Design the nut that clamps the front bearings' inner rings on a milling spindle's shaft. It turns with the shaft at up to 30,000 rpm and sits at the wet, dusty nose end.

Distances are from the face it tightens against, a seal ring 40 mm across, and run toward the nose. The shaft has an M25 x 0.75 thread from 1.5 to 7 mm. Beyond that the shaft is 24 mm in diameter, and the nut must pass over it. A spanner hexagon begins at 8 mm and must stay free. From 2 to 8 mm a fixed cover with a 36.5 mm bore surrounds the nut. The gap between them is the first barrier against dirt and should be 0.25 mm all round.

Tool thrust adds up to 200 N to the clamping load. The nut is tightened, and the shaft then balanced, before the cover goes on. Quantity: 200 a year.

The nut is also half of a seal, so its outside is a plain 36 mm cylinder, which leaves 0.25 mm inside the 36.5 mm cover. Spanner flats or slots there would open the gap. Four 3 mm holes in the front face take a pin spanner instead. They lie on a 30.5 mm circle, with 1.25 mm of metal toward both the thread and the outside, and their even spacing keeps the nut balanced.

It is 7 mm high, so it covers the whole shaft thread and ends 1 mm short of the hexagon. The M25 x 0.75 thread has a core of about 24.2 mm, which slides over the 24 mm nose. Thread lock keeps the nut from working loose.

Stainless steel 303 stands the splashes and turns easily from bar. At 30,000 rpm the rim moves at π × 0.036 × 500 = 57 m/s, and the hoop stress is about 7,900 × 57² = 26 MPa, which is low for this steel.

The model, in build123d:

```python
"""Shaft nut. The front face, with the pin holes, lies on z = 0; the face that tightens against the seal ring is at z = 7."""

from build123d import *

FRONT_BEARING = (25, 47, 12, 0.6, 6.38, 15)  # 7005
FRONT_BORE, FRONT_OD, FRONT_W = FRONT_BEARING[:3]
NUT_D = 36
NUT_H = 7
PIN_D, PIN_DEPTH, PIN_CIRCLE, PIN_HOLES = 3, 3, 30.5, 4  # for a face spanner
UP = (Align.CENTER, Align.CENTER, Align.MIN)


def ring(bore, outside, height, edge=0.3):
    return [(bore, 0, edge), (outside, 0, edge), (outside, height, edge), (bore, height, edge)]


SHAFT_NUT = ring(FRONT_BORE, NUT_D, NUT_H)


def chamfered(section):
    """A section's points, with each chamfered corner as two."""
    points = []
    for before, (d, z, *edge), after in zip(section[-1:] + section, section, section[1:] + section[:1]):
        if not edge:
            points.append((d, z))
            continue
        for near in (before, after):
            way = Vector((near[0] - d) / 2, near[1] - z).normalized() * edge[0]
            points.append((d + 2 * way.X, z + way.Y))
    return points


def turned(section):
    with BuildPart() as piece:
        with BuildSketch(Plane.XZ):
            Polygon(*[(d / 2, z) for d, z in chamfered(section)], align=None)
        revolve(axis=Axis.Z)
    return piece.part


with BuildPart() as nut:
    add(turned(SHAFT_NUT))
    with PolarLocations(PIN_CIRCLE / 2, PIN_HOLES):
        Cylinder(PIN_D / 2, PIN_DEPTH, align=UP, mode=Mode.SUBTRACT)

result = nut.part
```
